- Holds the radio parts in a quadcopter's tail. Datum: midway between the feet of two rear posts, x forward, z up.
- Posts: 3.5 mm across, at y = ±8.75, between plates at z = 0 and 15.
- Receiver, 17 x 11 mm and 3.7 mm high, on 1 mm tape, centred near x = 11.
- Below it a transmitter and its tie reach z = 4.5, and two 2.2 mm battery leads cross over them. The leads leave rearward at y = ±3.3 and get tugged.
- The transmitter's 1.1 mm coax, with a 3 mm connector already on its end, leaves between the leads and feeds a 2.4 mm whip, which should point back and up.
- A dipole, 54 mm long and 2 mm thick over its middle 20 mm, lies crosswise.
- Propeller tips, 38 mm in radius about (-10.2, ±50.2), pass at z = 13 to 14.
- It must survive crashes. 5,000 a year.

Antennas in a tail get bent in every crash, so the mount should give and spring back: TPU. At 5,000 a year I mould it, with 0.6 degrees of draft and one slide for the mast.

Two collars, bored 3.6 mm, slip over the posts, and the plates above and below keep them there. Above z = 12 they are cut back to y = ±9.25, where the blade tips pass. A 1.6 mm shelf at z = 8 carries the receiver and leaves room for the leads beneath.

Nearly everything else is held by grip. A bar between the collars has keyholes 0.15 mm tighter than the leads, with 1.6 mm throats to press them through, and a looser one for the coax. The dipole snaps up into similar keyholes in the side webs.

The mast rises 40 degrees backward from a 2 mm deck, with a bore 0.1 mm under the whip at the mast's foot. Its draft opens it to 0.07 mm over the whip at the mouth, so only the lower 5 mm of the mast's 8 mm grip. A 1.3 mm slit underneath lets the coax in sideways, since its connector wouldn't pass the bore.

The model, in CadQuery:

```python
"""Tail mount. Two collars on the rear posts carry the receiver's shelf and a deck with the whip's mast; the dipole lies in a keyhole in each web."""

import math
import cadquery as cq

POST_H = 15
POST_Y = 8.75
RECEIVER = (-29, 17, 11, 2.4)
TPU_DRAFT = 0.6
SHUT_DRAFT = 4  # where the mould's halves shut on each other beside a wall
COLLAR_D, COLLAR_BORE, TAIL_T, WEB_T, WEB_FOOT, GRIP = 6, 3.6, 2, 2, 5.5, 0.15
RELIEF_Y, RELIEF_Z = POST_Y + 0.5, 12  # the collars are cut back where the blade tips pass
SHELF_FRONT, SHELF_Z, SHELF_T = 17, 8, 1.6
TAIL_HALF = [(2, POST_Y, 0), (-11.5, RELIEF_Y, 1), (-13.5, 6, 3), (-20.5, 3, 3)]
TAIL_WINDOW = [(5, 7, 0), (1.9, 7, 0.5), (1.9, 4, 0.5), (-3, 4, 1.5), (-6.8, 0.8, 1)]
TAIL_HOLE_D, TAIL_HOLE_X, TAIL_HOLE_Y = 3, -9.2, 5.3
MAST_X = -12.5
MAST_RISE = 40
MAST_D = 4.6
MAST_L = 8
MAST_SLIT = 1.3  # along its underside: the coax is laid in through it, and the whip is pushed down after it
WHIP_D = 2.4
DIPOLE_X = -5.5
DIPOLE_Z = 7.6
BALUN_D = 2
DIPOLE_THROAT = 1.5  # the dipole snaps in from below
BAR_X, BAR_T, BAR_FOOT, LEAD_Y, LEAD_Z, LEAD_THROAT, COAX_Z = -2.2, 2, 2.6, 3.3, 4.6, 1.6, 3.4
LEAD_D = 2.2


def whole(half):
    """The corners of a half outline, and their mirror images about the x axis."""
    return [*half, *[(x, -y, r) for x, y, r in reversed(half) if y]]


def outline(corners):
    """A face inside corners (x, y, radius)."""
    points = [(x, y) for x, y, _ in corners]
    sketch = cq.Sketch().polygon([*points, points[0]])
    for x, y, r in corners:
        if r:
            sketch = sketch.reset().vertices(cq.selectors.NearestToPointSelector((x, y, 0))).fillet(r)
    return sketch.reset()


def mast_plane():
    """Square to the video antenna, where it leaves the tail."""
    rise = math.radians(MAST_RISE)
    return cq.Plane(origin=(MAST_X, 0, POST_H - TAIL_T), xDir=(0, 1, 0), normal=(-math.cos(rise), 0, math.sin(rise)))


def tail_well():
    """The deck's window, which narrows down to the shelf."""
    return (
        cq.Workplane("XY", origin=(0, 0, POST_H))
        .placeSketch(outline(whole(TAIL_WINDOW)))
        .extrude(-(POST_H - SHELF_Z - SHELF_T), taper=SHUT_DRAFT)
    )


def level(z):
    """A level workplane at height z."""
    return cq.Workplane("XY", origin=(0, 0, z))


under, web_back, web_y = POST_H - TAIL_T, TAIL_HALF[1][0] + 1, POST_Y - WEB_T / 2
posts = [(0, POST_Y), (0, -POST_Y)]

collar = (
    cq.Workplane("XZ")
    .polyline([(0, 0), *[(COLLAR_D / 2 - abs(z - SHELF_Z) * math.tan(math.radians(TPU_DRAFT)), z) for z in (0, SHELF_Z, POST_H)], (0, POST_H)])
    .close()
    .revolve(360, (0, 0, 0), (0, 1, 0))
)

mast = (
    cq.Workplane(mast_plane())
    .workplane(offset=-MAST_D / 2)
    .circle(MAST_D / 2)
    .extrude(MAST_D / 2 + MAST_L, taper=TPU_DRAFT)
    .intersect(level(under).center(MAST_X, 0).rect(4 * MAST_L, 4 * MAST_L).extrude(2 * MAST_L))
)
deck = level(under).placeSketch(outline(whole(TAIL_HALF))).extrude(TAIL_T)

slant = [(web_back, under), (web_back, WEB_FOOT), (DIPOLE_X - WEB_T, WEB_FOOT)]
webs = (
    level(under)
    .pushPoints([(web_back / 2, web_y), (web_back / 2, -web_y)])
    .rect(-web_back, WEB_T)
    .extrude(WEB_FOOT - under, taper=TPU_DRAFT)
    .cut(cq.Workplane("XZ").polyline(slant).close().extrude(POST_Y, both=True))
)
bar = level(under).center(BAR_X, 0).rect(BAR_T, 2 * web_y).extrude(BAR_FOOT - under, taper=TPU_DRAFT)

shelf = (
    level(SHELF_Z)
    .placeSketch(outline(whole([(SHELF_FRONT, RECEIVER[2] / 2, 1.5), (0, POST_Y, 0), (BAR_X, web_y, 0)])))
    .extrude(SHELF_T)
)
block = (
    level(SHELF_Z)
    .center((TAIL_HALF[0][0] + BAR_X) / 2, 0)
    .rect(TAIL_HALF[0][0] - BAR_X, 2 * web_y)
    .extrude(under - SHELF_Z)
)

mount = mast.union(deck).union(webs).union(bar).union(shelf).union(block)
for x, y in posts:
    mount = mount.union(collar.translate((x, y, 0)))
mount = mount.cut(tail_well())

# the whip's bore, and the slit below it
bore = (
    cq.Workplane(mast_plane())
    .workplane(offset=-MAST_D / 2)
    .circle((WHIP_D - GRIP) / 2)
    .extrude(MAST_D + MAST_L, taper=-TPU_DRAFT)
)
slit = (
    cq.Workplane(mast_plane())
    .workplane(offset=-MAST_D / 2)
    .center(0, MAST_L / 2)
    .rect(MAST_SLIT, MAST_L)
    .extrude(MAST_D + MAST_L, taper=-TPU_DRAFT)
)
mount = mount.cut(bore).cut(slit)

mount = (
    mount
    .cut(level(0).pushPoints(posts).circle(COLLAR_BORE / 2).extrude(POST_H))
    .cut(
        level(RELIEF_Z)
        .pushPoints([(0, side * (RELIEF_Y + COLLAR_D / 2)) for side in (-1, 1)])
        .rect(COLLAR_D, COLLAR_D)
        .extrude(POST_H)
    )
    .cut(
        level(under)
        .pushPoints([(TAIL_HOLE_X, TAIL_HOLE_Y), (TAIL_HOLE_X, -TAIL_HOLE_Y)])
        .circle(TAIL_HOLE_D / 2)
        .extrude(TAIL_T)
    )
)

across = cq.Workplane("YZ", origin=(BAR_X, 0, 0))
for y, z, d in ((-LEAD_Y, LEAD_Z, LEAD_D - GRIP), (0, COAX_Z, LEAD_THROAT + 0.2), (LEAD_Y, LEAD_Z, LEAD_D - GRIP)):
    mount = mount.cut(across.moveTo(y, z).circle(d / 2).extrude(BAR_T / 2, both=True))
    mount = mount.cut(across.moveTo(y, z / 2).rect(LEAD_THROAT, z).extrude(BAR_T / 2, both=True))

along = cq.Workplane("XZ")
mount = mount.cut(along.moveTo(DIPOLE_X, DIPOLE_Z).circle((BALUN_D - GRIP) / 2).extrude(1.5 * POST_Y, both=True))
mount = mount.cut(along.moveTo(DIPOLE_X, DIPOLE_Z / 2).rect(DIPOLE_THROAT, DIPOLE_Z).extrude(1.5 * POST_Y, both=True))

result = mount
```
